Datum: the rear face of the motor's frame, positive rearward. The part closes the frame, guides the rear bearing and carries the encoder.

- Frame: register 117.5 H7, 6 deep; M6 threads on a 132 circle at 30°, 120°, 210°, 300°; cross outline 130 over arms 77 wide.
- Bearing: 47 × 14, from -5 to 9, 351 N radial. It must slide, pushed forward by a wave washer in a 2 mm gap, and must not creep round when hot.
- A 15 mm coupling starts at 10.
- Encoder: seats at 10, with a 54 bore 5 deep; M3 screws on a 67 circle at 0° and 180°.
- Encoder cover: mouth at 5, 81 bore 6 deep; M4 screws on a 106 circle at 45°.
- An earth lead needs an M4 point inside, at radius 33.5, 270°.

Both joints to the outside must keep water out. Yearly need: 20,000.

Four round neighbours share one axis here, so the part is mostly a set of turned steps on a die-cast A380 blank. Spigot and bearing seat are turned in one chucking, which keeps the rotor true to the frame.

The plate is 5 thick. Inside it, a 3.5 web is dished rearward to the encoder's seat at 10, and ribs tie it to the hub.

The 47 seat runs to a floor at 11, which leaves the washer its 2 mm. An O-ring groove in the middle of the seat holds the sliding outer ring against creep when the aluminium has grown away from it. An 18 hole clears the coupling.

The frame spigot and the 80.92 register for the cover each have a groove for a 1.5 O-ring. Its floor lies 1.15 from the mating bore, a squeeze of 23%. The encoder centres on a 54 pilot, 4 high. The earth boss is tied to the hub by its own rib and stays free of paint.

CAD program (FreeCAD, mm):

```python
"""Rear bracket."""

import FreeCAD as App
import Part
from FreeCAD import Vector
from math import atan2, cos, degrees, radians, sin, tan

STOCK = 0.5  # a side, on the faces of die castings that are machined
PITCH = {2: 0.4, 2.5: 0.45, 3: 0.5, 4: 0.7, 5: 0.8, 6: 1.0}
CLEARANCE = {2: 2.4, 2.5: 2.9, 3: 3.4, 4: 4.5, 5: 5.5, 6: 6.6}
LEAD_IN = 0.5
FINE_ROOT_R = 0.6
FLANGE = 130
FLANGE_T = 12
HALF = FLANGE / 2
FRAME_AT, FRAME_L = FLANGE_T, 98
ARM, ARM_ROOT = 38.5, 50
TIE_CIRCLE = 132
TIE_ANGLE = 30
TIE_M = 6
FRAME_REAR_BORE = 117
REAR_SPIGOT_D = FRAME_REAR_BORE + 0.5
SPIGOT_L, SPIGOT_INNER_R = 6, 55
GROOVE_W = 2
GROOVE_DEPTH = 1.15
GROOVE_FROM = 1.8
REAR_BEARING, REAR_BEARING_AT = (20, 47, 14, 28.6), 105
WAVE_GAP = 2
CREEP_RING_AT = REAR_BEARING_AT + REAR_BEARING[2] / 2  # an O-ring in the rear seat keeps the sliding ring from creeping when the seat is hot
REAR_AT, REAR_PLATE = FRAME_AT + FRAME_L, 5
REGISTER_D, REGISTER_PLAY, REGISTER_GROOVE, ENCODER_SEAT, ENCODER_PILOT_D, ENCODER_PILOT_H, TAIL_HOLE = 81, 0.08, 1.2, 10, 54, 4, 18
EARTH_R = 33.5
EARTH_ANGLE = 270
EARTH_FACE = -1
EARTH_M = 4
HOOD_CIRCLE = 106
HOOD_M = 4
HOOD_THREAD = 7.5
ENCODER_CIRCLE = 67
ENCODER_M = 3

ORIGIN = Vector(0, 0, 0)
X, Y, Z = Vector(1, 0, 0), Vector(0, 1, 0), Vector(0, 0, 1)


def polar(radius, angle):
    return radius * cos(radians(angle)), radius * sin(radians(angle))


def circle_of(diameter, count, first=0):
    return [polar(diameter / 2, first + k * 360 / count) for k in range(count)]


def turned_by(points, angle):
    c, s = polar(1, angle)
    return [(p[0] * c - p[1] * s, p[0] * s + p[1] * c, *p[2:]) for p in points]


def lean(height, angle):
    return height * tan(radians(angle))


TIE_HOLES = circle_of(TIE_CIRCLE, 4, TIE_ANGLE)
HOOD_HOLES = circle_of(HOOD_CIRCLE, 4, 45)
ENCODER_HOLES = circle_of(ENCODER_CIRCLE, 2)
EARTH_HOLE = polar(EARTH_R, EARTH_ANGLE)


def cross(inset):
    """The corners of the cross, with its sides moved inward."""
    end, arm, root = HALF - inset, ARM - inset, ARM_ROOT - lean(inset, 22.5)
    quarter = [(end, arm, 1 - inset), (root, arm, 1.5 + inset), (arm, root, 1.5 + inset), (arm, end, 1 - inset)]
    return [p for k in range(4) for p in turned_by(quarter, 90 * k)]


def outline(points, origin=ORIGIN, x_dir=X, y_dir=Y):
    """A closed outline; a third number rounds that corner."""
    corners = [origin + x_dir * p[0] + y_dir * p[1] for p in points]
    count = len(corners)
    starts, ends, arcs = [], [], []
    for k, corner in enumerate(corners):
        start = end = corner
        arc = None
        if len(points[k]) > 2:
            radius = points[k][2]
            back = (corners[k - 1] - corner).normalize()
            ahead = (corners[(k + 1) % count] - corner).normalize()
            half = back.getAngle(ahead) / 2
            start = corner + back * (radius / tan(half))
            end = corner + ahead * (radius / tan(half))
            middle = corner + (back + ahead).normalize() * (radius / sin(half) - radius)
            arc = Part.Arc(start, middle, end).toShape()
        starts.append(start)
        ends.append(end)
        arcs.append(arc)
    edges = []
    for k in range(count):
        if arcs[k]:
            edges.append(arcs[k])
        edges.append(Part.LineSegment(ends[k], starts[(k + 1) % count]).toShape())
    return Part.Wire(edges)


def turned(points):
    """A round piece from half of its section, as (radius, z)."""
    return Part.Face(outline(points, y_dir=Z)).revolve(ORIGIN, Z, 360)


def at_each(shape, holes):
    """Copies of a shape at the holes, each turned to face outward."""
    return [shape.rotated(ORIGIN, Z, degrees(atan2(y, x))).translated(Vector(x, y, 0)) for x, y in holes]


def cone(d, z0, z1, draft):
    """A boss, d across at its tip z1, that widens upward to z0."""
    return Part.makeCone(d / 2, d / 2 + lean(z0 - z1, draft), z0 - z1, Vector(0, 0, z1))


def through(d):
    """A drill that goes right through the part."""
    return Part.makeCylinder(d / 2, 60, Vector(0, 0, -30))


def inside_corners(shape):
    """The sharp hollow edges of a piece."""
    hollow = []
    for edge in shape.Edges:
        faces = shape.ancestorsOfType(edge, Part.Face)
        if len(faces) != 2:
            continue
        middle = edge.valueAt((edge.FirstParameter + edge.LastParameter) / 2)
        a, b = [face.normalAt(*face.Surface.parameter(middle)) for face in faces]
        # out of one face and behind the other there is material only at a hollow edge
        if a.cross(b).Length > 0.2 and shape.isInside(middle + (a - b) * 0.01, 1e-6, False):
            hollow.append(edge)
    return hollow


def tap_drill_depth(size, depth):
    return depth + 2 * PITCH[size]


def tapped(size, depth):
    """A blind tapped hole, from z = 0 downward."""
    core, drilled = (size - PITCH[size]) / 2, tap_drill_depth(size, depth)
    return turned([(0, 0), (size / 2, 0), (size / 2, -depth), (core, -depth), (core, -drilled), (0, -drilled - lean(core, 20))])


def rib(inner, outer, thickness, z0, z1):
    """A drafted rib along X, of that thickness at its top z1."""
    root = thickness / 2 + lean(abs(z1 - z0), 2)
    profile = outline([(-root, z0), (root, z0), (thickness / 2, z1), (-thickness / 2, z1)], Vector(inner, 0, 0), Y, Z)
    return Part.Face(profile).extrude(Vector(outer - inner, 0, 0))


def spigot(d, way, start=GROOVE_FROM, play=0):
    """The turned outside of a spigot with its O-ring groove, from its root at z = 0 to the far side of the groove."""
    r, bottom = (d - play) / 2, d / 2 - GROOVE_DEPTH
    steps = [(r, 0), (r, start), (bottom, start), (bottom, start + GROOVE_W), (r, start + GROOVE_W)]
    return [(x, way * z) for x, z in steps]


OUTSIDE_R = 86  # clears the cross's corners
REAR_SEAT_R, REAR_SPIGOT_R, REGISTER_R = REAR_BEARING[1] / 2 + 0.008, REAR_SPIGOT_D / 2, (REGISTER_D - REGISTER_PLAY) / 2
REAR_SEAT_FLOOR = REAR_BEARING_AT + REAR_BEARING[2] + WAVE_GAP - REAR_AT
REAR_BOSS_END = ENCODER_SEAT + ENCODER_PILOT_H
ENCODER_PILOT_R = ENCODER_PILOT_D / 2 - 0.01
CREEP_GROOVE = CREEP_RING_AT - REAR_AT - GROOVE_W / 2
REAR_BORE_CUT = [(REAR_SEAT_R + LEAD_IN, -SPIGOT_L), (REAR_SEAT_R, -SPIGOT_L + LEAD_IN), (REAR_SEAT_R, REAR_SEAT_FLOOR), (TAIL_HOLE / 2, REAR_SEAT_FLOOR), (TAIL_HOLE / 2, REAR_BOSS_END)]
REAR_STEPS_CUT = [(ENCODER_PILOT_R - LEAD_IN, REAR_BOSS_END), (ENCODER_PILOT_R, REAR_BOSS_END - LEAD_IN), (ENCODER_PILOT_R, ENCODER_SEAT),
                  (REGISTER_R - LEAD_IN, ENCODER_SEAT), (REGISTER_R, ENCODER_SEAT - LEAD_IN)]


def rear_bracket_casting():
    joint, back, end, seat, top = -STOCK, REAR_PLATE + STOCK, -SPIGOT_L - STOCK, ENCODER_SEAT + STOCK, REAR_BOSS_END + STOCK
    plate = Part.makeLoft([outline(cross(0), Vector(0, 0, joint)),
                           outline(cross(lean(back - joint, 1.5)), Vector(0, 0, back))], True, True)
    plate = plate.cut(through(2 * (SPIGOT_INNER_R + 2)))
    # Spigot, dished web, bearing hub and the encoder's seat
    dish = turned([(REAR_SPIGOT_R + STOCK, end), (REAR_SPIGOT_R + STOCK + 0.25, joint), (REAR_SPIGOT_R + 2, joint), (REAR_SPIGOT_R + 2, back),
                   (REGISTER_R + STOCK + 0.2, back), (REGISTER_R + STOCK, seat), (ENCODER_PILOT_R + STOCK + 0.2, seat), (ENCODER_PILOT_R + STOCK, top),
                   (TAIL_HOLE / 2 - STOCK, top), (TAIL_HOLE / 2 - STOCK - 0.2, REAR_SEAT_FLOOR - STOCK), (REAR_SEAT_R - 0.9, REAR_SEAT_FLOOR - STOCK), (REAR_SEAT_R - 0.3, end),
                   (REAR_SEAT_R + 3.7, end), (REAR_SEAT_R + 4.3, ENCODER_SEAT - 3.5, 1.5), (REGISTER_R - 4, ENCODER_SEAT - 3.5, 1.5), (REGISTER_R - 3.5, 1.2, 2),
                   (SPIGOT_INNER_R - 0.6, 1.2, 1.5), (SPIGOT_INNER_R - 0.1, end)])
    casting = plate.fuse(dish).removeSplitter()

    web = rib(REAR_SEAT_R + 2, REGISTER_R - 3, 2.6, ENCODER_SEAT - 2, -1.5)
    web = web.fuse(rib(REGISTER_R - 3, SPIGOT_INNER_R + 1, 2.6, 3, -1.5)).removeSplitter()
    ribs = [web.rotated(ORIGIN, Z, 60 * k) for k in range(6)]
    # ties the earth boss to the hub
    ribs.append(rib(REAR_SEAT_R + 2, EARTH_R, 5, ENCODER_SEAT - 2, EARTH_FACE + 1).rotated(ORIGIN, Z, EARTH_ANGLE))
    casting = casting.multiFuse(ribs).removeSplitter()
    casting = casting.makeFillet(FINE_ROOT_R, inside_corners(casting))

    bosses = at_each(cone(8.5, 3, end, 2), HOOD_HOLES)
    bosses += at_each(cone(7, ENCODER_SEAT - 2, -2, 2), ENCODER_HOLES)
    bosses += at_each(cone(9, ENCODER_SEAT - 2, EARTH_FACE, 2), [EARTH_HOLE])
    return casting.multiFuse(bosses).removeSplitter()


register = [(r, REAR_PLATE + z) for r, z in spigot(REGISTER_D, 1, REGISTER_GROOVE, REGISTER_PLAY)]
machined = turned([*REAR_BORE_CUT, *REAR_STEPS_CUT, *register[::-1], (OUTSIDE_R, REAR_PLATE), (OUTSIDE_R, 0), *spigot(REAR_SPIGOT_D, -1),
                   (REAR_SPIGOT_R, LEAD_IN - SPIGOT_L), (REAR_SPIGOT_R - LEAD_IN, -SPIGOT_L)])
bracket = rear_bracket_casting().common(machined)

cuts = [Part.makeCylinder(REAR_BEARING[1] / 2 + GROOVE_DEPTH, GROOVE_W, Vector(0, 0, CREEP_GROOVE))]
cuts += at_each(through(CLEARANCE[TIE_M]), TIE_HOLES)
cuts += at_each(tapped(HOOD_M, HOOD_THREAD).translated(Vector(0, 0, REAR_PLATE)), HOOD_HOLES)
cuts += at_each(through(ENCODER_M), ENCODER_HOLES)
cuts += at_each(through(EARTH_M), [EARTH_HOLE])
bracket = bracket.cut(cuts).removeSplitter()

result = bracket
Part.show(result)
```
